Where a flat lead leaves an outdoor servo's metal case, it needs a part that seals the opening against spray, holds the lead when it is pulled and keeps it from bending sharply at the edge. The lead has three wires, each 1.7 mm across and side by side at 1.7 mm pitch. Taking x 0 at the outer face of the end wall and z 0 at the lead's centre, the opening is 6.4 mm wide and 3.3 mm high through 1.65 mm of wall, split between two case pieces that close on it; behind it is a space 11.2 mm wide, from z -2.4 to 2.45 mm and 4 mm deep. A circuit board reaches into this space, to 1.8 mm from the wall, between z 0.85 and 1.65 mm. Outside, 12 mm is free. The air is at -10 to 60 °C, the case can reach 91 °C, and the yearly number is 2,000.

Sealing, grip and bending all ask for something soft, so this is one piece of moulded chloroprene rubber. Plain NBR would stand the case's 91 °C too, but outdoors ozone cracks it where it is stretched, as the grommet is round the wires and in a bent sleeve. Chloroprene stands both.

The neck is 6.6×3.6 mm in a 6.4×3.3 mm opening, so the two case pieces squeeze it as they close. Behind the wall, a 9×4.7 mm collar, 1.5 mm thick, overlaps the opening by 1.3 mm at the sides and 0.7 mm above and below. A pull on the lead draws it against the metal, and the board's edge lies 0.3 mm behind it.

Each wire has a bore of 1.55 mm, 0.15 mm under its own size, and narrow slots between the bores take the webs of the flat lead. Outside, a sleeve 8.6 mm long tapers from 7×3.6 to 6.5×3.1 mm, so that it grows more flexible towards its end. About 0.78 mm of rubber remains round the wires there. The mould splits along the lead, with a core for the wires.

The part in build123d (millimetres):

```python
"""Grommet, moulded in chloroprene rubber. Its shoulder bears on the case at x = 0; the sleeve points to -X."""

from build123d import *

LENGTH = 40.5
ROOM_LENGTH = 37.2
WIRE_D = 1.7
GROMMET_L, GROMMET_ROOT, GROMMET_TIP, GROMMET_R = 8.6, (7, 3.6), (6.5, 3.1), 0.8
NECK_W, NECK_H = 6.4, 3.3  # the notch in the end wall
COLLAR_W, COLLAR_T, COLLAR_LIP = 9, 1.5, 0.7  # catches behind the wall all round
NECK_SQUEEZE, WIRE_GRIP, WIRE_WEB = (0.2, 0.3), 0.15, 0.6  # the neck is larger than its notch, and the bores are tighter than the wires


def lead_outline(x=0):
    """The grommet's bores for the flat lead: three wires and the webs between them."""
    with BuildSketch(Plane.YZ.offset(x)) as outline:
        Rectangle(2 * WIRE_D, WIRE_WEB)
        with GridLocations(WIRE_D, 0, 3, 1):
            Circle((WIRE_D - WIRE_GRIP) / 2)
    return outline.sketch


wall = (LENGTH - ROOM_LENGTH) / 2
with BuildPart() as grommet:
    for x, size in ((0, GROMMET_ROOT), (-GROMMET_L, GROMMET_TIP)):
        with BuildSketch(Plane.YZ.offset(x)):
            RectangleRounded(*size, GROMMET_R)
    loft()
    with BuildSketch(Plane.YZ):
        Rectangle(NECK_W + NECK_SQUEEZE[0], NECK_H + NECK_SQUEEZE[1])
    extrude(amount=wall)
    with BuildSketch(Plane.YZ.offset(wall)):
        RectangleRounded(COLLAR_W, NECK_H + 2 * COLLAR_LIP, GROMMET_R)
    extrude(amount=COLLAR_T)
    extrude(lead_outline(), GROMMET_L, both=True, mode=Mode.SUBTRACT)

result = grommet.part
```
